- Anchors the closed end of a hydraulic cylinder inside a robot's telescopic boom.
- The boom's two side walls are 4 mm structural steel, 119 mm apart over their outer faces, with reamed 20 mm holes in line.
- Between them sits the cylinder's eye: bore 20 mm, 109 mm wide, self-lubricating.
- The cylinder pushes with up to 17.6 kN and pulls with 10.7 kN. It hardly swings.
- The pin must not wander sideways, and must come out from one side for cylinder repairs.
- Water and soot reach both ends.
- One in each robot, 10 a year.

I start from hardened shaft steel, faced to length, then ground and chromed to 19.94 mm. That slides through both walls and the eye, and the hard surface suits the eye's bearing.

The pin is 119 mm long, flush with the walls. An M10 thread, 21 mm deep, in each end takes a bolt and a washer wider than the hole, so the pin can't move either way. With one washer off, it pushes out through the opposite wall.

The eye nearly fills the boom, so the pin is loaded in shear close to the walls and hardly bends. There the threaded hole leaves 234 mm² of steel: 17,600 N / (2 × 234) = 38 MPa. The walls are the harder-worked side: the 1 mm chamfer on each end of the pin leaves 3 mm of each wall to bear on it, at 17,600 / (2 × 3 × 20) = 147 MPa, which structural steel still carries.

The part in build123d (millimetres):

```python
"""Base pin."""

from build123d import *

Z = Vector(0, 0, 1)
SIDES = (-1, 1)
PITCH = {3: 0.5, 4: 0.7, 5: 0.8, 6: 1, 8: 1.25, 10: 1.5, 12: 1.75}
LEAD_IN = 0.5
PIN_PLAY = 0.06
CAP_THREAD_L = 21
BOOM_W = 119
TELESCOPE_PIN_D = 20


def at(point, way):
    """A place whose z points along way."""
    return Location(Plane(Vector(point), z_dir=Vector(way)))


def outline(points, radius=0, plane=Plane.XY):
    """A polygon with rounded corners; a third number is a corner's own radius."""
    with BuildSketch(plane) as sketch:
        Polygon(*[point[:2] for point in points], align=None)
        for x, y, r in ((*point, radius)[:3] for point in points):
            if r:
                fillet(sketch.vertices().sort_by_distance((x, y, 0))[0], r)
    return sketch.sketch


def lathe(half_section, mode=Mode.ADD):
    """Revolves (diameter, z) points about z."""
    revolve(outline([(d / 2, z) for d, z in half_section], plane=Plane.XZ), Axis.Z, mode=mode)


def stepped(*steps, edge=LEAD_IN, inside=False):
    """(diameter, z) points of steps (diameter, from, to), with a chamfer at both ends."""
    points, way = [(d, z) for d, start, end in steps for z in (start, end)], 2 * edge if inside else -2 * edge
    (d0, z0), (d1, z1) = points[0], points[-1]
    return [(d0 + way, z0), (d0, z0 + edge), *points[1:-1], (d1, z1 - edge), (d1 + way, z1)] if edge else points


def turned(outside, bore=None):
    """A round body from its outside and its bore, both listed with z rising."""
    lathe(outside + (bore[::-1] if bore else [(0, outside[-1][1]), (0, outside[0][1])]))


def pegs(d, points, way, length, mode=Mode.ADD):
    with Locations(*[at(point, way) for point in points]):
        Cylinder(d / 2, length, align=(Align.CENTER, Align.CENTER, Align.MIN), mode=mode)


def holes(d, points, way, depth):
    pegs(d, points, way, depth, Mode.SUBTRACT)


def tapped(d, points, way, depth):
    """Blind threads, drilled three pitches deeper."""
    holes(d, points, way, depth)
    holes(round(d - PITCH[d] + 0.01, 1), points, way, depth + 3 * PITCH[d])


length = BOOM_W
d = TELESCOPE_PIN_D

with BuildPart() as piece:
    turned(stepped((d - PIN_PLAY, -length / 2, length / 2), edge=1))
    for s in SIDES:
        tapped(10, [Z * s * length / 2], -Z * s, CAP_THREAD_L)

result = piece.part
```
